In each rotor pod of a flying car, a lift motor stands above the arm and another hangs below. Each needs a base. Datum: the motor's axis, x along the arm.

- The base rests on two clamps, 15 thick and 124 wide, at x ±118. M8 bolts pass at (±118, ±50) and (118, 0).
- The motor's foot is 150 across, with six M8 threads on a circle of 120, the first on x. Its leads come up through the middle.
- A controller hangs below, with M5 threads at (±72, 80) and (±60, 120).
- The pod's shell lies on the upper face and is held by four M4 screws at 45 degrees on a radius of 165. There it is 356 across inside.
- Cooling air must pass through on the side away from the controller.
- Thrust 1,075 N, torque 90 Nm.
- 40 a year.

Thrust bends the base between clamp and motor. Half of it, 537 N, acts over 58 mm from the bolts to the nearest motor screw: 31 Nm. If only the clamp's width of 124, less a 9 mm hole, carries this at 5 mm thickness, the stress is 65 MPa. 6061-T6 takes that with room for gusts.

So a flat 5 mm plate is enough, laser-cut, with only its threads made afterwards. It is 276 x 264 with the corners cut to a circle of 352. This reaches the shell's screws but stays 2 mm inside the shell.

A 60 mm hole in the middle passes the motor's leads. Of two slots of 70 x 36, at y ±104, one lets the air through; the other lies over the controller and only bares its back to the air. The shell's screws go into M4 threads in the plate, because no one can hold a nut inside a closed pod. Clearance holes are 8.5 for the clamps, 9 for the motor and 5.5 for the controller.

The part in build123d (millimetres):

```python
"""Motor plate."""

import math
from build123d import *

CLAMP_BOLT = 50
POD_CLAMP_X = 118
PLATE_T = 5
PLATE_D = 352
POD_SCREW_R = 165
MOTOR_PCD = 120
ESC_HOLES = [(-72, 80), (72, 80), (-60, 120), (60, 120)]
PLATE_W = 264
PLATE_WINDOW = (70, 36)
PLATE_WINDOW_Y = 104
both = lambda *values: [s * v for v in values for s in (-1, 1)]
on_circle = lambda diameter, count, start=0: [(diameter / 2 * math.cos(a), diameter / 2 * math.sin(a)) for a in (math.radians(start + 360 * i / count) for i in range(count))]
POD_SCREWS = on_circle(2 * POD_SCREW_R, 4, 45)
MOTOR_SCREWS = on_circle(MOTOR_PCD, 6)
POD_BOLTS = [(x, y) for x in both(POD_CLAMP_X) for y in both(CLAMP_BOLT)] + [(POD_CLAMP_X, 0)]

with BuildPart() as part:
    with BuildSketch():
        Circle(PLATE_D / 2)
        Rectangle(2 * POD_CLAMP_X + 40, PLATE_W, mode=Mode.INTERSECT)
        Circle(30, mode=Mode.SUBTRACT)
        for places, diameter in ((POD_BOLTS, 8.5), (MOTOR_SCREWS, 9), (ESC_HOLES, 5.5), (POD_SCREWS, 4)):
            with Locations(*places):
                Circle(diameter / 2, mode=Mode.SUBTRACT)
        with GridLocations(0, 2 * PLATE_WINDOW_Y, 1, 2):  # cooling air
            SlotOverall(*PLATE_WINDOW, mode=Mode.SUBTRACT)
    extrude(amount=PLATE_T)

result = part.part
```
